The right-hand tail of a drone stands on a tube behind the rear motor mount. Datum: the mount's rear face, on the tube's axis, distances aft.

At the front a 22.7 mm spigot, 28 mm long, enters the tube. At the back, a 22.7 mm coupling ends flush with the tube at 342 mm. The tail's shoe slides over the last 97 mm and has a 25.4 mm bore. An M4 screw goes through shoe and tube into the coupling at 324 mm, from the outboard side, 41° below level.

The mount's spigot has two 3.3 mm cross holes, opposite each other, at 14 mm; their line rises 3° toward the outboard side. They must fix how the tube is turned. Servo leads run inside.

The tail can push 40 N at the far end, in any direction. The tube stands in the weather. 100 a year.

Between a 22.7 mm spigot and a 25.4 mm bore, stock tube of 25 x 1 fits: 0.15 mm of adhesive all round inside and 0.2 mm of sliding play outside. In 6061-T6 it can be sawn to 342 mm, drilled in a jig and painted, with nothing to machine.

The worst section is at the rivet holes, 328 mm from the load: 40 × 0.328 = 13.1 N m. With both holes at the most stressed fibres, about 359 mm³ is left, so the stress is 37 MPa. Even three times that at a hole's edge stays below half of yield.

Two 3.3 mm holes take blind rivets that turn the tube to the right angle and back up the adhesive. The tail's screw gets a 4.5 mm hole through one wall only, since it ends in the coupling. That hole is 44° round from the rivets' line, so one jig drills all three.

CAD program (FreeCAD, mm):

```python
"""Starboard tail tube. The origin is at its middle, 171 behind the mount's rear face; Z points aft, and the tail screw's hole faces -X."""

import math

import FreeCAD as App
import Part
from FreeCAD import Vector

M4_HOLE = 4.5
BOOM_D, BOOM_WALL = 25, 1
BOOM_END = 795
ROTOR_Y, CANT = 420, 3
MOUNT = (34, 66, 25)
TAIL_TUBE_L = BOOM_END - ROTOR_Y - MOUNT[1] / 2
SPIGOT_L = 28
RIVET_HOLE = 3.3
RIVET_Y = (MOUNT[1] + SPIGOT_L) / 2
COUPLING_SCREW = 18
TAIL_SLOPE = 41


def tube(outer, inner, length):
    base = Vector(0, 0, -length / 2)
    return Part.makeCylinder(outer / 2, length, base).cut(Part.makeCylinder(inner / 2, length, base))


screw_hole = Part.makeCylinder(
    M4_HOLE / 2, BOOM_D, Vector(0, 0, TAIL_TUBE_L / 2 - COUPLING_SCREW), Vector(-1, 0, 0)
)

# The two rivets face each other, so one cylinder across the tube makes both holes
rivet_angle = math.radians(TAIL_SLOPE + CANT)
rivet_axis = Vector(math.cos(rivet_angle), math.sin(rivet_angle), 0)
rivet_z = ROTOR_Y + RIVET_Y - BOOM_END + TAIL_TUBE_L / 2
rivet_holes = Part.makeCylinder(
    RIVET_HOLE / 2, 2 * BOOM_D, Vector(0, 0, rivet_z) - rivet_axis * BOOM_D, rivet_axis
)

result = tube(BOOM_D, BOOM_D - 2 * BOOM_WALL, TAIL_TUBE_L).cut(screw_hole).cut(rivet_holes)
Part.show(result)
```
